This gate shuts the 50 mm port of a hand-operated vacuum valve, mounted at any angle. Datum: port axis and seat plane with the valve shut. x runs along the travel, y across it, z is depth below the seat.

- Seat: flat, in a recess 67 mm across. An FKM O-ring, 52.39 x 3.53 mm, travels with the gate; squeeze 25% when metal touches.
- Four lifting links: inner faces 39.4 mm apart, on two 4 mm dowels at x = ±14, z = 9.7.
- Stop roller, 7 x 18 mm, central on a 4 mm dowel at x = -22.5, z = 9.7.
- Two 5.6 mm springs push towards -x at x = 17, y = ±14.5, z = 12.3. The gate then rests on the carriage at x = -26.5.
- Depth allowed: 5.6 mm over the carriage's frame, 17.3 mm between the links up to x = 22.

Load 1250 N, vacuum 1e-8 mbar, bake 150 °C, 400 a year.

The O-ring must ride with the gate and stay in at any angle, so it sits in a dovetail groove. The rounded mouth is 3.3 mm wide against 3.53 mm of cord. At 2.65 mm deep, 0.88 mm of cord stands proud, which gives the 25%. A 6.2 mm entry hole lets the cutter in and vents the space under the ring.

I turn the gate from 304 stainless, then mill the groove in a circle. The end of the cutter leaves arcs across the floor, where the ring seals, so I then polish the floor along the circle until no mark crosses the seal.

The disc is 64 mm across, 1.5 mm clear of the recess all round. Its 5 mm thickness leaves 0.6 mm over the carriage and 2.35 mm under the groove.

Two ribs, each 10 mm wide, hold the three dowels in reamed 3.98 mm press holes. They stand 19 mm apart for the 18 mm roller and measure 39 mm across, for 0.2 mm of play at each link. Seats 2 mm deep in their rear ends locate the springs.

The part in CadQuery (millimetres):

```python
"""Gate. A disc with a vented dovetail groove, and two ribs for the pins and spring seats.

Here z points up, towards the seat, and the seat plane is at z = 12.3: depth below the seat is 12.3 - z.
"""

from math import cos, radians, tan
import cadquery as cq

EDGE = 0.3  # broken edges
BORE = 50
BODY_H = 32
WALL = 4
SEAT_CUT = 0.3
INNER_H = BODY_H - 2 * WALL
SEAT_Z = INNER_H / 2 + SEAT_CUT
GATE_D, GATE_T = 64, 5
GATE_RING, GATE_CORD = 52.39, 3.53  # O-ring BS 835: squeezed 25% when the gate's face lands on the seat
GATE_SEAL_D = GATE_RING + GATE_CORD
GROOVE_FLOOR, GROOVE_ANGLE, GROOVE_DEPTH, GROOVE_LIP, GROOVE_ENTRY = 6, 60, 2.65, 0.25, 6.2
GROOVE_MOUTH = GROOVE_FLOOR - 2 * GROOVE_DEPTH / tan(radians(GROOVE_ANGLE))
RIB_FRONT, RIB_REAR, RIB_Y, RIB_W, RIB_Z = -26.5, 19, 14.5, 10, -4.5
TOGGLE_L = 10
TOGGLE_X = 14
TOGGLE_Z = -7
SHUT_LEAN = 16  # beyond 10 degrees the seal's own force folds links on dry pins
SHUT_Z = TOGGLE_Z + TOGGLE_L * cos(radians(SHUT_LEAN))
DOWEL_D = 4
DOWEL_HOLE = DOWEL_D - 0.02
SPRING_SEAT_D = 6.5
SPRING_SEAT = 2
STOP_ROLLER_D = 7
STOP_X = -BORE / 2 - 1
STOP_PIN_X = STOP_X + STOP_ROLLER_D / 2
GATE_PINS = [(x, SHUT_Z) for x in (STOP_PIN_X, -TOGGLE_X, TOGGLE_X)]
DISC = [(0, SEAT_Z), (GATE_SEAL_D - GROOVE_MOUTH, SEAT_Z), (GATE_SEAL_D - GROOVE_FLOOR, SEAT_Z - GROOVE_DEPTH),
        (GATE_SEAL_D + GROOVE_FLOOR, SEAT_Z - GROOVE_DEPTH), (GATE_SEAL_D + GROOVE_MOUTH, SEAT_Z),
        (GATE_D - 2 * EDGE, SEAT_Z), (GATE_D, SEAT_Z - EDGE), (GATE_D, SEAT_Z - GATE_T), (0, SEAT_Z - GATE_T)]


def revolved(points):
    return (
        cq.Workplane("XZ")
        .polyline([(d / 2, z) for d, z in points])
        .close()
        .revolve(360, (0, 0, 0), (0, 1, 0))
    )


def chamfered_hole(d, depth, edge, angle):
    return revolved([(0, 0), (0, -depth), (d, -depth), (d, -edge / tan(radians(angle))), (d + 2 * edge, 0)])


disc = (
    revolved(DISC)
    .edges("%CIRCLE and >Z")
    .filter(lambda e: e.radius() < GATE_D / 2 - 2 * EDGE)
    .fillet(GROOVE_LIP)
)
ribs = (
    cq.Workplane("XY", origin=((RIB_FRONT + RIB_REAR) / 2, 0, RIB_Z))
    .rarray(1, 2 * RIB_Y, 1, 2)
    .rect(RIB_REAR - RIB_FRONT, RIB_W)
    .extrude(SEAT_Z - GATE_T - RIB_Z)
    .edges("|Z")
    .fillet(3)
)
pin_holes = cq.Workplane("XZ").pushPoints(GATE_PINS).circle(DOWEL_HOLE / 2).extrude(GATE_D, both=True)
spring_seats = (
    cq.Workplane("YZ", origin=(RIB_REAR, 0, 0))
    .pushPoints([(-RIB_Y, 0), (RIB_Y, 0)])
    .circle(SPRING_SEAT_D / 2)
    .extrude(-SPRING_SEAT)
)
# the cutter's way in, and the vent
entry = chamfered_hole(GROOVE_ENTRY, GROOVE_DEPTH, EDGE, 45).translate((GATE_SEAL_D / 2, 0, SEAT_Z))

result = disc.union(ribs).cut(pin_holes).cut(spring_seats).cut(entry)
```
